We need an insulating floor for the cable window of a split current transformer. It covers the coil and keeps the lower core down in its seat. Measure from the middle of the split plane: x across the cable, y along it, z up.

The housing below is open at the top, with inner walls at x=±32.4 and y=±32 that draw in slightly downwards. It has four windows at y=±23.6, each 4.4 wide, from z=-3.3 to -7.3. Its end walls, 2 mm thick, are cut out for the cable, 42 mm wide at z=0 and down to z=-13, and carry it next to the clamps. The core's legs come up at x=±23.1 to ±30, y=±12.5, and their poles at z=0 must meet the other half freely. The coil's flanges, 1.5 thick, stand at x=±20.85 with their top edges at z=-16.05. The cable is up to 44 mm across, its lowest point at z=-13, and two clamps press it down with up to 50 N each. It goes in from above by hand, with no loose fasteners. Make 20,000 a year for dry rooms at up to 50 °C.

The four snaps are too short to bend by themselves. On the way in the trough's sides spring inwards and take the barbs with them, by about 0.7 mm on each side. That strains the 1.5 mm section by about 0.3 %, which suits PA6 V0, injection moulded in a two-plate tool. The section is 1.5 mm thick throughout the trough, whose floor is at z=-13 with 10 mm corner radii, so a 44 mm cable rests on the floor and not on the corners.

The flat top lies at z=-0.6. The poles stand proud of it, so the deck can't hold them apart. Each leg hole is 25.4 mm along the cable, 0.2 mm clear of the core at each end, and has 0.9 mm to spare on its outer side.

Barbs 3.8 mm wide stand 0.9 mm out from the deck's edge and catch under the tops of the housing's windows. Two ribs run down to z=-16.05 over the coil's flanges, so snapping the deck in also holds the core in its seat.

The model, in build123d:

```python
"""Deck."""

from functools import cache
from math import cos, radians, sin, tan
from build123d import *

HALF_W = 34.4
HALF_D = 34
WALL = 2
BEVEL = 3
DRAFT, SIDE_DRAFT, RIB_DRAFT = 1, 1.2, 0.6
PLAY, GAP, TOUCH = 0.2, 0.3, 0.05  # clearances: round the legs and at the deck's ends, at its sides and round the barbs, and between a barb and its window's top
REACH = 60  # from the middle to well outside
BASE_H, BASE_KNEE, BASE_FOOT = 75.6, 65.6, (28.6, -73)
TROUGH_W, TROUGH_H, TROUGH_R, TROUGH_DRAFT = 21, 13, 10, 3
CORE_IN = 23.1
CORE_W = 25
CORE_BUILD = 6.9  # thickness of the core's legs across the cable
LOWER_R = 1.5
LOWER_H = 41
CORE_OUT = CORE_IN + CORE_BUILD
RIB_T = 1.2
LAND = 0.6
DECK_T, DECK_X, DECK_Z = 1.5, HALF_W - WALL - GAP, -0.6  # the poles stand proud of it
SNAP_Y, SNAP_W, SNAP_TOP, SNAP_H, BARB = 23.6, 4.4, -3.3, 4, 0.9
BARB_Z, BARB_END = SNAP_TOP - TOUCH, SNAP_TOP - SNAP_H + GAP
BORE_H = CORE_BUILD + 2 * GAP
BOBBIN_Z = CORE_BUILD - LOWER_H - BORE_H / 2  # the upper half lies on the yoke
BOBBIN_L = 2 * (CORE_IN - LOWER_R)
FLANGE_T = 1.5
FLANGE_H = 21.8


def lean(height, angle=DRAFT):
    return height * tan(radians(angle))


def outline(points, crown=None, rounds=()):
    """A symmetric face through the points of its right half, closed by an arc through the crown; rounds: (point, radius)."""
    left = [(-x, y) for x, y in points if x]
    with BuildSketch() as face:
        if crown is None:
            Polygon(*points, *left[::-1], align=None)
        else:
            with BuildLine():
                sides = Polyline(*left[::-1], *points)
                ThreePointArc(sides @ 1, (0, crown), sides @ 0)
            make_face()
        for (x, y), radius in rounds:
            fillet([v for v in face.vertices() if abs(abs(v.X) - x) + abs(v.Y - y) < 0.01], radius)
    return face.sketch


def wedge(width, bottom, top=REACH, angle=RIB_DRAFT):
    """A drafted section that is so wide at its bottom and opens upward by the angle."""
    return outline([(width / 2, bottom), (width / 2 + lean(top - bottom, angle), top)])


def prism(section, plane, mode=Mode.ADD, length=2 * REACH):
    """Extrudes a face or a polygon evenly to both sides of a plane."""
    face = Face(Wire.make_polygon(section)) if isinstance(section, list) else section
    return extrude(plane * face, length / 2, both=True, mode=mode)


def front_plane(depth, way):
    """A drafted front face; way is 1 if it draws in upwards and -1 if it draws in downwards, as the housing does."""
    return Plane((0, -depth, 0), (1, 0, 0), (0, -cos(radians(DRAFT)), way * sin(radians(DRAFT))))


def bevelled_body(face, depth, way, inset):
    """An outline drawn out between drafted front and back faces with bevelled edges."""
    face = offset(face, -inset, kind=Kind.INTERSECTION, mode=Mode.PRIVATE) if inset else face
    with BuildPart() as body:
        extrude(Plane.XZ * face, REACH, dir=(0, -1, 0))
        split(bisect_by=front_plane(depth - inset, way), keep=Keep.BOTTOM)
        chamfer(body.faces().sort_by(Axis.Y)[0].edges(), BEVEL - inset / 2)
        mirror(about=Plane.XZ)
    return body.part


@cache
def cup(inset=0):
    """The base's outer body, or with an inset its room; it runs on past the split."""
    sides = [(HALF_W + lean(z, SIDE_DRAFT), z) for z in (10, -BASE_KNEE)]
    return bevelled_body(outline([*sides, BASE_FOOT], -BASE_H), HALF_D, -1, inset)


def trough(grow=0):
    floor, top = [(TROUGH_W + lean(z, TROUGH_DRAFT), z) for z in (-TROUGH_H, TROUGH_H)]
    face = outline([floor, top], rounds=[(floor, TROUGH_R)])
    return offset(face, grow, mode=Mode.PRIVATE) if grow else face


def at_corners(shape):
    return [Rot(Z=angle) * s for angle in (0, 180) for s in (shape, shape.mirror(Plane.XZ))]


def leg_holes():
    """Where the core's legs pass the deck, with room for the barbs to spring in."""
    inner, outer = CORE_IN - PLAY, CORE_OUT + BARB
    with BuildPart() as holes:
        with BuildSketch(Plane.XY.offset(DECK_Z - DECK_T)), GridLocations(inner + outer, 0, 2, 1):
            Rectangle(outer - inner, CORE_W + 2 * PLAY)
        extrude(amount=DECK_T, taper=-DRAFT)
    return holes.part


hook = [(DECK_X - DECK_T, DECK_Z), (DECK_X, DECK_Z), (DECK_X, BARB_Z), (DECK_X + BARB, BARB_Z), (DECK_X + BARB, BARB_Z - LAND),
        (DECK_X - PLAY, BARB_END), (DECK_X - DECK_T + PLAY, BARB_END)]
with BuildPart() as deck:
    with BuildSketch(Plane.XZ):
        add(trough(DECK_T))
        Rectangle(2 * DECK_X, 2 * (DECK_T - DECK_Z))
        with GridLocations(BOBBIN_L - FLANGE_T, 0, 2, 1):  # ribs bear on the bobbin and hold the core in its cradle
            add(wedge(RIB_T, BOBBIN_Z + FLANGE_H, 0, DRAFT))
        add(trough(), mode=Mode.SUBTRACT)
        split(bisect_by=Plane.XZ.offset(-DECK_Z), keep=Keep.TOP)
    extrude(amount=HALF_D, both=True)
    add(cup(WALL + PLAY), mode=Mode.INTERSECT)
    add(leg_holes(), mode=Mode.SUBTRACT)
    add(at_corners(prism(hook, Plane.XZ.offset(SNAP_Y), Mode.PRIVATE, SNAP_W - 2 * GAP)))

result = deck.part
```
